- Closes the threaded hole in the top of a handheld yarn hardness tester. The hole also takes a bench stand and gives access to an adjuster, so this part is often removed with bare fingers.
- Datum: the top face of the aluminium frame. Its M5 x 0.8 thread is 7.5 mm deep and opens into a space with 10 mm free.
- The plastic housing's crown lies 3 mm above the face, with a round opening of 8.8 mm. The part must seat on the frame, not on the plastic.
- Tightened by hand to 0.5 N·m.
- It may reach 20 mm above the frame's face.
- Handled daily, in linty air.
- Yearly number: 3,000.

Fingers have to deliver 0.5 N·m. On a 16.5 mm head that is 0.5 / 0.00825 = 61 N at the rim, 30 N each from thumb and finger, so it needs a real grip: 53 straight grooves, 0.7 mm deep. Drawn knurled brass rod already has them, so the lathe only turns the rest. Nickel plating covers the handled surface.

An 8.5 mm shank passes the housing with 0.15 mm a side and seats on the frame. It is 10.5 mm long and carries the 5 mm head 7.5 mm clear of the crown.

The M5 stud is 8 mm long. Its first 1.5 mm is a 3.9 mm neck, so the shank can seat without the thread's run-out jamming. The neck is the weakest section: 16 × 500 / (π × 3.9³) = 43 MPa in torsion, low for brass.

The part in build123d (millimetres):

```python
"""Knob."""

from build123d import *

EDGE = 0.3  # chamfer on turned edges
BODY_EDGE = 0.5
KNOB_D, KNOB_H, KNOB_SHANK_D, KNOB_SHANK_L, KNURLS, KNURL_DEPTH = 16.5, 5, 8.5, 10.5, 53, 0.7
KNOB_THREAD, KNOB_THREAD_L, KNOB_NECK_D, KNOB_NECK_L = 5, 8, 3.9, 1.5  # ISO M5, as on a test stand


def turned(*corners):
    """A round piece from the corners of its half section: diameter, height and, if it has one, chamfer."""
    with BuildPart() as piece:
        with BuildSketch(Plane.XZ) as section:
            with BuildLine():
                Polyline([(c[0] / 2, c[1]) for c in corners], close=True)
            make_face()
            for d, z, size in (c for c in corners if len(c) == 3):
                chamfer(section.vertices().sort_by_distance((d / 2, z))[0], size)
        revolve(axis=Axis.Z)
    return piece.part


def knurled_rod():
    """The section of drawn straight-knurled rod."""
    with BuildSketch() as section:
        Circle(KNOB_D / 2)
        with PolarLocations(KNOB_D / 2, KNURLS, 180 / KNURLS):
            RegularPolygon(KNURL_DEPTH, 3, rotation=180, mode=Mode.SUBTRACT)
    return section.face()


top = KNOB_SHANK_L + KNOB_H
with BuildPart() as knob:
    add(turned((0, -KNOB_THREAD_L), (KNOB_THREAD, -KNOB_THREAD_L, BODY_EDGE), (KNOB_THREAD, -KNOB_NECK_L), (KNOB_NECK_D, -KNOB_NECK_L), (KNOB_NECK_D, 0),
               (KNOB_SHANK_D, 0, EDGE), (KNOB_SHANK_D, KNOB_SHANK_L), (KNOB_D, KNOB_SHANK_L, BODY_EDGE), (KNOB_D, top, BODY_EDGE), (0, top)))
    extrude(knurled_rod(), amount=2 * top, both=True, mode=Mode.INTERSECT)

result = knob.part
```
